The carrier turns 20 degrees to ON and swings a breaker's moving contact, which meets the fixed one after about 12; the rest squeezes the contact spring. Another spring throws the carrier back. Datum: its 2 mm steel pivot pin; y rearward, z up, x from the case's middle plane.

- Case: bearing face at x -6.5; OFF stop at y -2, z -13 to -7.
- Contact arm: 1.5 mm thick, centred on x 0, same pin. At OFF its underside, at z -1.5, needs a stop at y 8.5.
- Contact spring: 4 mm outside, 2.8 inside, standing on the arm at y 7 from z 2 to 9; up to 19 N.
- Latch: same pin, from x 1.1. Its tail and its spring's leg need a 2.4 mm post at (8.5, -2.7), up to x 5.4.
- Pawl pin: steel, 2 × 8 mm, at (-5.5, 5), x -2.7 to 5.3; 25 N.
- Opening spring: 3.8 mm outside, 3 inside, at x -2, from (-5.8, -6.9) toward 140 degrees; 5 N.

2,000,000 a year; electrically insulating.

Five neighbours hang on this piece and it must insulate, so I mould it in glass-filled, flame-retardant PBT, which keeps its size in damp air.

The body is a plate from x -3.8 to -0.9, 0.15 mm clear of the arm. A hub 4.2 mm across carries on to -6.3, which leaves 0.2 mm to the case and gives the pin 5.4 mm of bearing length.

A column and roof reach over the arm and meet the contact spring at z 9, where a spigot 0.8 mm long centres it. A second spigot, 1.6 mm wide, enters the opening spring.

One 2.4 mm post stops the arm and the latch's tail, and holds the latch spring's leg. The plate's edge at y -2 meets the case's stop flat.

The pawl pin is moulded in, gripped over 3.6 mm by the plate and a boss 4.6 mm across, so it needs no pressing later. Plate, posts and roof all draw along the pivot, without undercuts.

CAD program (OpenSCAD, mm):

```openscad
// Carrier. The origin is on the pivot pin's axis, in the case's middle plane;
// x, y and z here are the brief's y, z and x.

$fn = 96;

DRAFT = 0.6;
PIN_D = 2;
PIN_BORE = 2.1;
PAWL_PIN = [-5.5, 5];
STOP_POST = [8.5, -2.7];
HUB_R = 2.1;
HUB_END = 6.3;
POST_R = 1.2;
CARRIER_LOW = -3.8;
CARRIER_TOP = 0.9;
PAWL_PIN_L = 8;
PAWL_PIN_FOOT = -2.7;
CONTACT_SEAT = [7, 2];
// the opening spring lies along the path of its seat
OPENING_R = 9;
OPENING_ANGLE = 230;
OPENING_LEVEL = -2;
CONTACT_FITTED_LENGTH = 7;

spring_y = CONTACT_SEAT[0];
roof = CONTACT_SEAT[1] + CONTACT_FITTED_LENGTH;
eps = 0.01;

function polar(radius, angle) = radius * [cos(angle), sin(angle)];

function unit(v) = v / norm(v);

function box(x0, y0, x1, y1) = [[x0, y0], [x1, y0], [x1, y1], [x0, y1]];

// The outline of counterclockwise corners [x, y] or [x, y, radius], moved inwards by inset.
function profile(corners, inset = 0) = [
    for (i = [0 : len(corners) - 1])
        let (
            n = len(corners),
            c = corners[i],
            before = corners[(i + n - 1) % n],
            after = corners[(i + 1) % n],
            p = [c[0], c[1]],
            u = unit(p - [before[0], before[1]]),
            v = unit([after[0], after[1]] - p),
            turn = atan2(cross(u, v), u * v),
            side = sign(turn),
            radius = len(c) > 2 ? c[2] : 0,
            mitre = [-u[1] - v[1], u[0] + v[0]] / (1 + u * v),
            steps = radius > 0 ? ceil($fn * abs(turn) / 360) : 0
        )
        for (k = [0 : steps])
            if (radius > 0)
                let (a = atan2(u[1], u[0]) + 90 + turn * k / steps)
                p + side * radius * mitre - (side * radius - inset) * [cos(a), sin(a)]
            else
                p + inset * mitre
];

// Extrudes an outline from one level to another, narrowing by the draft.
module layer(corners, start, end) {
    low = min(start, end);
    high = max(start, end);
    bottom = profile(corners, abs(low - start) * tan(DRAFT));
    top = profile(corners, abs(high - start) * tan(DRAFT));
    n = len(bottom);
    polyhedron(
        points = concat(
            [for (p = bottom) [p[0], p[1], low]],
            [for (p = top) [p[0], p[1], high]]
        ),
        faces = concat(
            [[for (i = [0 : n - 1]) i]],
            [[for (i = [0 : n - 1]) 2 * n - 1 - i]],
            [for (i = [0 : n - 1]) [i, i + n, (i + 1) % n + n]],
            [for (i = [0 : n - 1]) [i, (i + 1) % n + n, (i + 1) % n]]
        )
    );
}

// A round layer with the same draft.
module disc_layer(centre, radius, start, end) {
    height = abs(end - start);
    translate([centre[0], centre[1], start])
        mirror([0, 0, end < start ? 1 : 0])
            cylinder(h = height, r1 = radius, r2 = radius - height * tan(DRAFT));
}

// x runs along the spring
module opening_seat() {
    translate(polar(OPENING_R, OPENING_ANGLE))
        rotate(OPENING_ANGLE - 90)
            children();
}

module make_pin(length) {
    r = PIN_D / 2;
    c = 0.2;
    rotate_extrude()
        polygon([[0, 0], [r - c, 0], [r, c], [r, length - c], [r - c, length], [0, length]]);
}

module carrier() {
    difference() {
        union() {
            layer([
                concat(polar(OPENING_R - 2.6, OPENING_ANGLE), 0.6),
                concat(polar(OPENING_R + 2.2, OPENING_ANGLE), 0.4),
                [-5.2, -10.2, 0.4], [-2, -10.2, 0.4], [-2, -4, 1],
                [9.8, -4, 1], [9.8, 0.5, 1], [4.6, 0.5, 1],
                [4.6, roof], [9, roof], [9, roof + 2, 0.4],
                [0, roof + 2, 2], [-8, 7, 2], [-8, 3, 2], [-5, -2, 2]
            ], -CARRIER_TOP, CARRIER_LOW);

            // spring seats and spigots
            opening_seat() {
                layer(box(-1, -0.8, 1.8, 0.8), -CARRIER_TOP, 2 * OPENING_LEVEL + CARRIER_TOP);
                layer(box(-2, -1.6, 0, 1.6), -CARRIER_TOP - eps, 0.4);
            }
            layer([
                [2.4, 4.2], [4.6, 4.2], [4.6, roof],
                [spring_y - 0.7, roof], [spring_y - 0.7, roof - 0.8],
                [spring_y + 0.7, roof - 0.8], [spring_y + 0.7, roof],
                [9, roof], [9, roof + 1.6], [2.4, roof + 1.6]
            ], -CARRIER_TOP, CARRIER_TOP);
            disc_layer(PAWL_PIN, 2.3, -CARRIER_TOP, CARRIER_TOP);

            disc_layer(STOP_POST, POST_R, -CARRIER_TOP, 5.4);
            disc_layer([0, 0], HUB_R, CARRIER_LOW, -HUB_END);
        }

        translate([0, 0, -HUB_END - eps])
            cylinder(h = HUB_END + CARRIER_TOP + 2 * eps, d = PIN_BORE);

        // moulded in
        translate([PAWL_PIN[0], PAWL_PIN[1], PAWL_PIN_FOOT])
            make_pin(PAWL_PIN_L);
    }
}

carrier();
```
